- Guards a motor's cooling fan and turns its air forward along the housing's fins. No 12 mm test finger may reach the fan.
- Datum: shaft axis and the housing's rear face. The fins end there, 192 mm across.
- Mounting: four posts on the motor's end shield, 193.8 mm across, tapped M5 at 13 mm behind the datum, at 37° and every 90° on.
- Fan: 160 mm across, from 43 to 75 mm behind, 2,900 rpm. It draws air from the rear.
- Room: up to 180 mm behind the datum. The floor is 132 mm below the axis.
- It must stand knocks in a plant room or on a sheltered outdoor site, with splashing and up to 40 °C.
- 5,000 pieces a year.

Air must pass freely where a finger must not. I deep-draw a cup from 1.5 mm DC01, a soft steel made for drawing, and paint it against rust. At that thickness it resists knocks and keeps its shape while the cut edges are tumbled smooth.

- **Skirt:** 194 mm inside, an easy slip over the posts, and 17 mm clear of the fan so that the air can turn forward.
- **Front edge:** 4 mm behind the housing's face, close to the fins. The widest way in is estimated at 11.2 mm, so it needs a trial with the real test finger.
- **Grille:** 121 square holes of 7.5 mm with 3 mm webs. Even across the corners they are under 10 mm. They are pierced after drawing, which would stretch them.
- **End wall:** 24.5 mm behind the blades, so air from all the holes can gather toward the fan's eye.
- **Shoulder:** a cone with radii of 6 and 12 mm, which draws more easily than a square corner.

CAD program (build123d, mm):

```python
"""Cowl. Z runs rearward along the shaft's axis from the cowl's front edge, 4 mm behind the housing's rear face; Y is up.

COWL_AT and COWL_SCREW_AT count from the middle of the pump's volute, 305 mm ahead of the housing's rear face.
"""

from math import cos, radians, sin, tan
from build123d import *

COWL_AT, COWL_R, COWL_SKIRT, COWL_L, COWL_END_R = 309, 98.5, 72, 97, 79  # near enough to the fins' ends to keep a finger out
COWL_T = 1.5  # stiff enough to have its cut edges tumbled
COWL_SCREW_AT = 318
COWL_SCREW_ANGLE = 37
GRILLE_HOLE, GRILLE_PITCH, GRILLE_R = 7.5, 10.5, 65
CUT = Mode.SUBTRACT


def polar(r, angle):
    return r * cos(radians(angle)), r * sin(radians(angle))


def ring_of(r, count=4, start=45):
    return [polar(r, start + 360 * k / count) for k in range(count)]


def outline(corners, plane=Plane.XZ):
    """A closed sketch through corners (a, b) or (a, b, radius)."""
    with BuildSketch(plane) as sketch:
        Polygon(*[c[:2] for c in corners], align=None)
        for a, b, radius in (c for c in corners if len(c) == 3):
            fillet(sketch.vertices().sort_by_distance((a, b))[0], radius)
    return sketch.sketch


GRILLE = [(p.position.X, p.position.Y) for p in GridLocations(GRILLE_PITCH, GRILLE_PITCH, 13, 13) if p.position.length < GRILLE_R]


def cowl_seats(r, z):
    return [Plane((x, y, z), (0, 0, 1), (x, y, 0)) for x, y in ring_of(r, 4, COWL_SCREW_ANGLE)]


def cowl_form(inset, start=0):
    """The solid that the cowl's outside (inset 0) or inside (inset one sheet) encloses."""
    shift = inset * tan(radians(22.5))
    with BuildPart() as form:
        revolve(outline([(0, start), (COWL_R - inset, start), (COWL_R - inset, COWL_SKIRT - shift, 6 - inset),
                         (COWL_END_R - shift, COWL_L - inset, 12 - inset), (0, COWL_L - inset)]), Axis.Z)
    return form.part


with BuildPart() as cowl:
    add(cowl_form(0))
    add(cowl_form(COWL_T), mode=CUT)
    with BuildSketch(Plane.XY.offset(COWL_L)):
        with Locations(GRILLE):
            RectangleRounded(GRILLE_HOLE, GRILLE_HOLE, 1)
    extrude(amount=-COWL_T, mode=CUT)
    with Locations(cowl_seats(COWL_R, COWL_SCREW_AT - COWL_AT)):
        Hole(2.75, 3)

result = cowl.part
```
